Behind a floor cleaning robot trails a wide water wiper, which must swing 15 degrees to each side in turns. This part is the upright pivot it hangs from.

Above is a fixed steel plate, 2.66 mm thick, with a 6.6 mm hole on the pivot's axis. Under it lies a PTFE washer, 14 × 28 and 2 thick, and under that the wiper's arm, of S355 steel plate 4.76 mm thick and painted black, with a 14.0 mm hole. When lifted, the wiper hangs free: about 1.5 kg, centred some 80 mm behind the pivot, with its edge 126 mm behind. The edge shouldn't sag by more than 1 mm from play here. It must swing freely without adjustment, and stays wet. One per robot, 1,500 a year.

Sag is the hard part, because the wiper hangs far behind a thin arm. I carry the arm on a wide flange and fix the play by the length of the shank and by shims. Over a flange 28.575 mm across, a play of 0.15 mm lets the edge drop 0.15 / 28.6 × 126 = 0.7 mm.

The end of the shank bears on the fixed plate. The screw can therefore be pulled tight without pinching the arm, provided that the play is really there.

The shank's length alone can't ensure that, as such plate may be some 0.25 mm thicker or thinner than its nominal size. Washer and arm make 6.76 mm at nominal thickness, so a shank of 6.91 would leave 0.15. At worst the arm would then be 0.10 mm too thick and get pinched, or the play would be 0.40 and the edge would drop 0.40 / 28.6 × 126 = 1.8 mm. The shank is therefore 7.2 mm long, which leaves 0.17 to 0.67 over a zinc-plated arm. At assembly, stainless shims, 14 × 28 and 0.1 thick, go in above the washer until 0.05 to 0.15 mm of play is left: one with the thickest plate, six with the thinnest. The edge then drops 0.7 mm at most, and nothing needs setting afterwards.

Paint on the arm, at some 0.06 mm a side, would close its hole to 13.88, too small for the shank. The arm must be zinc-plated instead, which I ask of its designer, and greased at the pivot; left bare there, it would rust in the wet and bind. Zinc, at some 0.01 mm a side, leaves the hole at 13.98.

The shank is 13.9 mm for the 14.0 hole, with a 0.5 mm lead. The flange is 4 mm thick and keeps the bar's own diameter. An M6 thread runs right through for a screw from above. It is all turned from 303 stainless in one chucking, so shank and flange run true to each other and don't rust.

The part in CadQuery (millimetres):

```python
"""Swing pivot, drawn upside down: z = 0 bears on the fixed plate's underside, and +z points down."""

import cadquery as cq

PLATE = 4.76
HOOD_Z = (36, 98)
SWING_Z = HOOD_Z[1] - 2
SWING_PIN = 13.9

PIVOT_D, PIVOT_FLANGE, PIVOT_SHANK = 28.575, 4, HOOD_Z[1] - SWING_Z + PLATE + 0.44  # room for the thickest plate; shims take up the rest

pivot = (
    cq.Workplane("XY")
    .circle(SWING_PIN / 2)
    .extrude(PIVOT_SHANK)
    .faces("<Z")
    .edges()
    .chamfer(0.5)
    .faces(">Z")
    .workplane()
    .circle(PIVOT_D / 2)
    .extrude(PIVOT_FLANGE)
    .faces(">Z")
    .workplane()
    .hole(6)
)

result = pivot
```
